In a lantern's hand-crank drive this gear takes 0.505 N m from the crank hub at 130 rpm and drives an acetal pinion of 11 teeth, module 0.8, 20°, profile shift +0.4, at 18 mm centres. With z outward along the crank axis, the pinion's teeth span z 12.7 to 20.7, the next gear on the axis ends at z 13.0, and the casing cover lies at z 22; the hub's bearing, 16 mm across, ends at z 19. The hub offers a hexagonal socket, 7.2 mm across flats at z 18.8 and narrowing 0.6° a side, down to a web at z 29.2, through which a 2.6 mm thread-forming screw reaches z 23. A 2 mm axle comes up the middle to z 19 and must be kept from working out. 100,000 a year, greased.

At 18 mm centres an 11-tooth pinion of module 0.8 calls for 34 teeth, shifted −0.4 to match it. The tooth force is 0.505 / 0.0136 = 37 N. With 7.5 mm of width in mesh and a form factor of 0.3, the roots see about 21 MPa. Moulded PA6 bears that, and it runs well against acetal.

The 8 mm wheel is cored from both sides to a 2.5 mm web, for even walls and round teeth. The outer recess also takes the end of the bearing, which saves length. A collar 14.2 mm across runs against the bearing with 0.2 mm of play.

A hexagon 7 mm across flats, drafted like its socket, carries the torque into the gear. It stops 0.6 mm short of the hub's web, with room for the gates on its end, and has a 2.1 mm pilot for the screw.

The axle's hole is blind. Its end lies 0.3 mm above the axle and keeps it in place.

CAD program (FreeCAD, mm):

```python
"""Input gear. Its z 0 is the wheel's inner face, at z 13.2 along the crank axis."""

from math import acos, cos, pi, radians, sin, tan
import FreeCAD as App
import Part
from FreeCAD import Vector

DRAFT, PLAY = 0.6, 0.2
HEX = 7
BEARING_D = 16.2
BEARING_END = 19
HUB_WEB = 29.2
WIRE_D = 2
COARSE, BACKLASH = (0.8, 34, 0.4), 0.12  # the first stage: module, wheel, shift
SECOND_Z = 3.8
FACE = 3.5
INPUT_FACE = 8
WHEEL_GAP = 1.2
INPUT_Z = SECOND_Z + 2 * (FACE + WHEEL_GAP)
INPUT_WEB = (2.5, 5)
HUB_FOOT, AXLE_L, AXLE_Z = BEARING_END - PLAY, 20, -1


def rod(d, z0, z1, draft=0):
    """A round boss or hole, d across at z0 and drafted toward z1."""
    height, start, axis = abs(z1 - z0), Vector(0, 0, z0), Vector(0, 0, z1 - z0)
    if draft:
        return Part.makeCone(d / 2, d / 2 - height * tan(radians(draft)), height, start, axis)
    return Part.makeCylinder(d / 2, height, start, axis)


def teeth(module, count, shift, z0, z1):
    """A spur gear with involute teeth of 20 degrees and fully rounded roots, one tooth on x."""
    pitch, alpha = module * count / 2, radians(20)
    root, tip, base = pitch + module * (shift - 1.25), pitch + module * (shift + 1), pitch * cos(alpha)
    half = (module * (pi / 2 + 2 * shift * tan(alpha)) - BACKLASH / 2) / (2 * pitch) + tan(alpha) - alpha
    radii = [tip - 2 * module * k / 4 for k in range(4, -1, -1)]
    flank = [(r, half - tan(a) + a) for r in radii for a in [acos(min(base / r, 1))]]
    step = 2 * pi / count

    def at(k, r, a):
        return Vector(r * cos(k * step + a), r * sin(k * step + a), z0)

    def spline(points):
        curve = Part.BSplineCurve()
        curve.interpolate(points)
        return curve.toShape()

    profile = []
    for k in range(count):
        rise = [at(k, r, -a) for r, a in flank]
        fall = [at(k, r, a) for r, a in flank[::-1]]
        profile += [
            spline(rise),
            Part.Arc(rise[-1], at(k, tip, 0), fall[0]).toShape(),
            spline(fall),
            Part.Arc(fall[-1], at(k, root, step / 2), at(k, radii[0], step - flank[0][1])).toShape(),
        ]
    return Part.Face(Part.Wire(profile)).extrude(Vector(0, 0, z1 - z0))


def wheel(stage, face, web):
    """A stage's large wheel, cored from both sides down to its web."""
    module, count, shift = stage
    body = teeth(module, count, -shift, 0, face)
    for z0, z1 in zip((0, face), web):
        body = body.cut(rod(module * (count - 8.6), z0, z1, draft=3))
    return body.fuse(rod(7, web[0], 0, draft=1))


top, end, seat = HUB_FOOT - INPUT_Z, HUB_WEB - 0.6 - INPUT_Z, AXLE_Z + AXLE_L + 0.3 - INPUT_Z

# ends short of the hub's web, with room for its gates
foot = HEX / 2
tip = foot - (end - top) * tan(radians(DRAFT))
# a drafted slab for each pair of flats, stood up from y to z
slab = Part.makeWedge(-HEX, top, -foot, -tip, -HEX, HEX, end, foot, tip, HEX)
slab = slab.rotated(Vector(0, 0, 0), Vector(1, 0, 0), 90)
hexagon = slab
for angle in (60, 120):
    hexagon = hexagon.common(slab.rotated(Vector(0, 0, 0), Vector(0, 0, 1), angle))

result = (
    wheel(COARSE, INPUT_FACE, INPUT_WEB)
    .fuse(rod(BEARING_D - 2, INPUT_WEB[1], top))  # thrust collar
    .fuse(hexagon)
    .cut(rod(WIRE_D + PLAY, 0, seat))  # blind: it keeps the axle in the frame
    .cut(rod(2.1, seat + 1.2, end))
)
Part.show(result)
```
